A flow cell for well water stands in the ground on this part. It is pushed in by hand, and taken off when the cell is bolted to a plate.

- The cell's plastic base has, from its underside: a seat 15.08 mm across and 5 mm deep, then a blind 1/2-13 UNC thread down to 25.5 mm, countersunk to 13 mm.
- Push into the soil: 150 N.
- Once planted, the cell may be pulled sideways with 100 N, 215 mm above the underside.
- The packed cell leaves 135 mm of length below the underside.
- Wet soil, frequent handling, no tools for fitting.
- 1,000 a year.

The side pull sets the material: 100 N at 215 mm is 21.5 N m at the joint. I turn the spike from 7075-T6 bar, which yields at about 500 MPa, and anodise it black against wet soil.

A full 15 mm shank fills the seat and shares the side load with the stud. Its end face presses on the seat's floor over 44 mm², 3.4 MPa at 150 N, so the push does not go through the plastic thread. Behind it the stud has a 10.1 mm relief with 1 mm corner radii. Even if that neck took all the bending, it would see 208 MPa.

The stud ends at 22 mm, short of the thread's end, so the shoulder always seats first. Its thread is 0.07 mm small to leave room for the coat.

Below the base, about 8.6 mm stay parallel; then a 100 mm radius leads into a taper with a blunt 3.2 mm tip, 98.5 mm down, with the lathe's centre mark in it.

The part in build123d (millimetres):

```python
"""Spike."""

import math
from build123d import *

SPIKE_D, SPIKE_L, SPIKE_SHANK, SPIKE_BLEND = 15, 98.5, 12, 100
TIP_D, TIP_R, CENTRE_D = 3.2, 0.6, 1.4  # blunt, with the lathe's centre mark
SEAT_L = 5
STUD_D = 12.7
STUD_END = 22
STUD_PLAY = 0.07  # class 2A, with room for the anodising
STUD_RELIEF_D, STUD_RELIEF_W, STUD_RELIEF_R, STUD_LEAD = 10.1, 3.2, 1, 1.4
CENTRE_DEPTH = CENTRE_D / 2 / math.tan(math.radians(30))
UP = (Align.CENTER, Align.CENTER, Align.MIN)


def rim(piece, d, z):
    """The round edge of diameter d at height z."""
    return [e for e in piece.edges().filter_by(GeomType.CIRCLE) if abs(2 * e.radius - d) < 0.01 and abs(e.arc_center.Z - z) < 0.01]


def spike_outline():
    """Half section of the spike without its stud: the base's face at z = 0, tip toward -z."""
    with BuildSketch() as outline:
        Polygon((0, -SPIKE_L), (TIP_D / 2, -SPIKE_L), (SPIKE_D / 2, -SPIKE_SHANK), (SPIKE_D / 2, SEAT_L), (0, SEAT_L), align=None)
        fillet(outline.vertices().sort_by_distance((SPIKE_D / 2, -SPIKE_SHANK))[0], SPIKE_BLEND)
        fillet(outline.vertices().sort_by_distance((TIP_D / 2, -SPIKE_L))[0], TIP_R)
    return outline.sketch


outline, stud = spike_outline(), STUD_D - STUD_PLAY
with BuildPart() as spike:
    with BuildSketch(Plane.XZ):
        add(outline)
        Rectangle(stud / 2, STUD_END, align=Align.MIN)
        with Locations((STUD_RELIEF_D / 2, SEAT_L)):
            RectangleRounded(SPIKE_D, STUD_RELIEF_W, STUD_RELIEF_R, align=Align.MIN, mode=Mode.SUBTRACT)
    revolve(axis=Axis.Z)
    chamfer(rim(spike, stud, STUD_END), STUD_LEAD)
    with Locations((0, 0, -SPIKE_L)):
        Cone(CENTRE_D / 2, 0, CENTRE_DEPTH, align=UP, mode=Mode.SUBTRACT)

result = spike.part
```
